Under the seat of a pool lift, this member carries the pan and houses a sliding leg rest of 25 mm square tube. Distances run forward from the point where its centreline crosses that of the 50 mm square upright behind it, at a right angle and with a 5 mm plate in the mitre. The frame leans back 6°, so this member's front end lies higher than its rear. The pan has a 51 mm wide channel, ends at 490 mm and is held by M6 screws from both sides at 373 mm, 6 mm below the centreline. An 8 mm cross pin sets the leg rest at either 258 or 392 mm. Plastic guides carry the leg rest, the front one held by a 4 mm cross pin at 475 mm, 18 mm above the centreline. The rider puts 1,310 N at 241 mm and 250 N on the footplate at 1,020 mm; 1.5 times that must not bend it for good. It is dipped in pool water on every trip, and 2,000 are made a year.

One tube does both jobs: a beam under the pan and a housing for the leg rest. I use 50 × 50 × 3 mm in 304, which matches the upright's outside at the mitre; the upright's wall is 4 mm. Its 44 mm inside leaves 9.5 mm round the leg rest for the guides.

The worst moment is at the rear joint: 1.5 × (1,310 × 0.241 + 250 × 1.02) = 856 Nm. With the drain hole taken out of the full tube section, the modulus is about 6.9 cm³, so the stress is about 124 MPa against a yield of some 210.

The cross holes for the index pin are 8.2 mm and lie on the centreline, where bending stress is least. The pan's screws pass through 9 mm holes, which forgive the moulded pan's tolerance. An 8 mm hole in the floor, 10 mm behind the crossing point, lets the water out at the low rear end. The floor runs on only some 4.5 mm behind the hole, so a puddle no more than about 0.5 mm deep stays against the mitre weld after a dip. With the hole 10 mm forward of the crossing point, that puddle would be up to 2.6 mm deep.

The piece is sawn from stock, drilled in a jig, welded and powder coated.

CAD program (CadQuery, mm):

```python
"""Support."""

import math

import cadquery as cq

SHEET = 5
LOCK_HOLE = 8.2
WALL = 3
TUBE_R = 6
POLE = 50
SUPPORT_L = 490
PAN_SCREW = (373, -6)
PAN_HOLE = 9
DRAIN_D, DRAIN_X = 8, -10  # close to the mitre, where the floor is lowest
LEG_IN = 179
INDEX_X = 392
INDEX_PITCH = 45
SPRING_PIN_D, GUIDE_PIN_IN, GUIDE_PIN_Z = 4, 15, 18
INDEX_HOLES = [INDEX_X + k * INDEX_PITCH for k in range(3)]
INDEX_PLACES = [INDEX_X, INDEX_HOLES[1] - LEG_IN]  # the rear one pins the leg rest's two shortest settings
MITRE_X = SHEET / math.sqrt(2)  # where the mitre crosses the tube's axis


def tube(w, h, wall, r, start, end):
    """A rounded rectangular tube along X."""
    section = cq.Workplane("YZ", origin=(start, 0, 0))
    outer = section.rect(w, h).extrude(end - start).edges("|X").fillet(r)
    inner = section.rect(w - 2 * wall, h - 2 * wall).extrude(end - start).edges("|X").fillet(r - wall)
    return outer.cut(inner)


mitre = (
    cq.Workplane("XZ")
    .polyline([(-POLE, -POLE - MITRE_X), (POLE + MITRE_X, POLE), (-POLE, POLE)])
    .close()
    .extrude(POLE, both=True)
)

support = (
    tube(POLE, POLE, WALL, TUBE_R, -POLE / 2, SUPPORT_L)
    .cut(mitre)
    .copyWorkplane(cq.Workplane("XZ"))
    .pushPoints([PAN_SCREW])
    .circle(PAN_HOLE / 2)
    .cutThruAll()
    .copyWorkplane(cq.Workplane("XZ"))
    .pushPoints([(SUPPORT_L - GUIDE_PIN_IN, GUIDE_PIN_Z)])
    .circle(SPRING_PIN_D / 2)
    .cutThruAll()
    .copyWorkplane(cq.Workplane("XZ"))
    .pushPoints([(x, 0) for x in INDEX_PLACES])
    .circle(LOCK_HOLE / 2)
    .cutThruAll()
    .copyWorkplane(cq.Workplane("XY", origin=(DRAIN_X, 0, -POLE / 2)))
    .circle(DRAIN_D / 2)
    .cutBlind(WALL + 2)
)

result = support
```
